Slag and grit that settle on a hardened 10 mm guide shaft must be pushed off before a carriage wheel runs over them, at up to 4,000 mm/min. Taking the fixing screw, an M4 into a 25 mm square block, as datum, the shaft's centre is 19.8 mm to one side at the same height, and the rail's flat side, from which the shaft stands out, is 18.6 mm away; a housing skirt passes 15 mm above and the housing's outside is 14.4 mm away on the other side. The carriage is set sideways by up to 1.5 mm either way when its wheels are adjusted, and both left and right corners need one: 1,200 a year.

The piece rubs near a ground shaft, so it must be softer than the steel: 3 mm black acetal sheet, laser-cut, with no tool to pay for.

The outline is 31 x 30 mm. A round notch of 5.4 mm radius in its inner edge follows the shaft with a gap of 0.4 mm. The edge itself stops 1.1 mm short of the rail's side, so the notch can be pushed right up to the shaft before anything else touches.

The screw hole is a slot with 3 mm of travel, matching the ±1.5 mm by which the wheels may shift the carriage. The scraper is therefore set last, to the shaft as it finally lies. The sheet is flat and has no front or back, so turned over it fits the opposite side.

The part in build123d (millimetres):

```python
"""Scraper. Pushes slag off the shaft ahead of the wheel."""

from build123d import *

RAIL_W = 300
SHAFT_D = 10
SHAFT_SUNK = 1.2  # the shaft's middle lies this far inside the lips
RAIL_SHAFT_X = RAIL_W / 2 - SHAFT_SUNK
ECCENTRIC = 1.5  # covers the rail's width tolerance to EN 12020-2
CASE_W = 366
CASE_T = 1.5
CASE_PLAY = 0.8  # of the welded and coated housing over the base
BASE_W = CASE_W - 2 * CASE_T - CASE_PLAY
BLOCK_SIDE = 25
SCRAPER_T, SCRAPER_W, SCRAPER_H = 3, 31, 30
BLOCK_X = (BASE_W - BLOCK_SIDE) / 2
CLEAR = {2: 2.4, 3: 3.4, 4: 4.5, 5: 5.5, 6: 6.6, 8: 9}

with BuildPart() as scraper:
    with BuildSketch():
        with Locations((-2, -1)):
            RectangleRounded(SCRAPER_W, SCRAPER_H, 1.5)
        with Locations((RAIL_SHAFT_X - BLOCK_X, 0)):
            Circle(SHAFT_D / 2 + 0.4, mode=Mode.SUBTRACT)
        SlotCenterToCenter(2 * ECCENTRIC, CLEAR[4], mode=Mode.SUBTRACT)  # it is set to the shaft, like the wheel
    extrude(amount=SCRAPER_T)

result = scraper.part
```
